- Inboard half of a geared wheel hub on a warehouse robot. It turns with the wheel, keeps grease in and lint out.
- Datum: the face where it meets the ring gear; distances run inboard.
- Ring gear and rim are pulled on by six M3 screws on a 95 mm circle, entering 6 mm. A 3 mm dowel on the same circle, midway between two screws, must stay fixed here.
- The rim's 102 mm bore overlaps the outside by 6 mm and is centred on it.
- Bearing 50 x 65 x 7 mm at 9 to 16 mm; its outer ring turns under a fixed load. Shaft seal, 58 mm outside and 4 mm wide, at 16 to 20 mm.
- Inside, a fixed carrier of 80 mm diameter lies at 1 to 8 mm. Planet gears reach a radius of 44 mm at the datum.
- A fixed bracket stands at 22 mm.
- Tyre load 40 N, traction 25 N. 3,000 a year.

Bearing, seal and rim must run true to each other, so this is a turned 6061 part with both seats and the outer pilot cut in one chucking.

The pilot is 101.95 mm, a close slip in the rim. The bearing's outer ring turns under its load and would creep in a loose seat, so the bore may be as small as 64.962 mm, a press fit. Around the bearing the nose is 74 mm across, which leaves a wall of 4.5 mm.

The bore is 85 mm over the carrier, 2.5 mm clear all round. At the joint a recess 1 mm deep and 89.6 mm wide keeps the face from rubbing on the planets' teeth.

The M3 threads are 7.5 mm deep for 6 mm of screw. The dowel is pressed 5 mm into a 2.98 mm seat. A thin lip beyond the seal ends 1 mm short of the fixed bracket.

The model, in CadQuery:

```python
"""Wheel cover. The datum face lies at z = 26 and z points outboard, so a distance d inboard of it is at z = 26 - d."""

import math
import cadquery as cq

TAP_DRILL = {3: 2.5, 4: 3.3, 5: 4.2, 8: 6.8}
MODULE = 0.8
SUN_Z = 18
PLANET_Z = 45
ORBIT = MODULE * (SUN_Z + PLANET_Z) / 2
GEAR_AT = 26
RELIEF_R, RELIEF = ORBIT + MODULE * (PLANET_Z + 4) / 2, 1  # wheel cover and rim stand clear of the planets' teeth
CAGE_D = 80
BIG = (50, 65, 7)
BIG_AT = 10
BIG_TIGHT = 0.038
LEAD_IN = 0.5
BIG_SEAT = BIG[1] - BIG_TIGHT
SEAL, SEAL_LIP = (50, 58, 4), (55, 1)
RING_D = 102
RING_BOLTS = 47.5
RING_PLAY = 0.05
CLOCK_SEAT = 2.98
CLOCK_TURN = 30
CLOCK_DEEP = 5


def polar(radius, angle, centre=(0, 0)):
    return centre[0] + radius * math.cos(math.radians(angle)), centre[1] + radius * math.sin(math.radians(angle))


def turned(profile):
    """A profile of (radius, height) about z."""
    return cq.Workplane("XZ").polyline(profile).close().revolve(360, (0, 0, 0), (0, 1, 0))


def tapped(size, depth):
    """A blind tapped hole down from z = 0, with the run-out and point of its drill."""
    core, floor = TAP_DRILL[size] / 2, depth + 0.6 * size
    return turned([(0, 0), (size / 2, 0), (size / 2, -depth), (core, -depth), (core, -floor), (0, -floor - 0.6 * core)])


def blind(d, depth):
    """A drilled hole down from z = 0, with the point of its drill."""
    return turned([(0, 0), (d / 2, 0), (d / 2, -depth), (0, -depth - 0.3 * d)])


WHEEL_BOLTS = [polar(RING_BOLTS, 60 * k) for k in range(6)]
CLOCK_AT = polar(RING_BOLTS, CLOCK_TURN)
SEAL_AT, LID_R, LID_NOSE, LID_STEP = BIG_AT - SEAL[2], (RING_D - RING_PLAY) / 2, 37, 13
LID_AT = SEAL_AT - SEAL_LIP[1]
LID_OUT = [(LID_NOSE - 0.5, LID_AT), (LID_NOSE, LID_AT + 0.5), (LID_NOSE, LID_STEP), (LID_R, LID_STEP), (LID_R, GEAR_AT - LEAD_IN), (LID_R - LEAD_IN, GEAR_AT)]
LID_IN = [(RELIEF_R, GEAR_AT), (RELIEF_R, GEAR_AT - RELIEF), (CAGE_D / 2 + 2.5, GEAR_AT - RELIEF), (CAGE_D / 2 + 2.5, BIG_AT + BIG[2]), (BIG[1] / 2 + LEAD_IN, BIG_AT + BIG[2]),
          (BIG_SEAT / 2, BIG_AT + BIG[2] - LEAD_IN), (BIG_SEAT / 2, BIG_AT), (SEAL[1] / 2 + LEAD_IN, BIG_AT), (SEAL[1] / 2, BIG_AT - LEAD_IN), (SEAL[1] / 2, SEAL_AT), (SEAL_LIP[0] / 2, SEAL_AT), (SEAL_LIP[0] / 2, LID_AT)]
LID_THREAD, CLOCK_DRILL = 7.5, 2.8

blank, hole, pin = turned(LID_OUT + LID_IN), tapped(3, LID_THREAD), blind(CLOCK_DRILL, CLOCK_DEEP + 1)
part = blank
for x, y in WHEEL_BOLTS:
    part = part.cut(hole.translate((x, y, GEAR_AT)))
part = part.cut(pin.translate((*CLOCK_AT, GEAR_AT)))

result = (
    part.copyWorkplane(cq.Workplane("XY", origin=(0, 0, GEAR_AT)))
    .pushPoints([CLOCK_AT])
    .cskHole(CLOCK_SEAT, CLOCK_SEAT + 0.6, 90, CLOCK_DEEP)
)
```
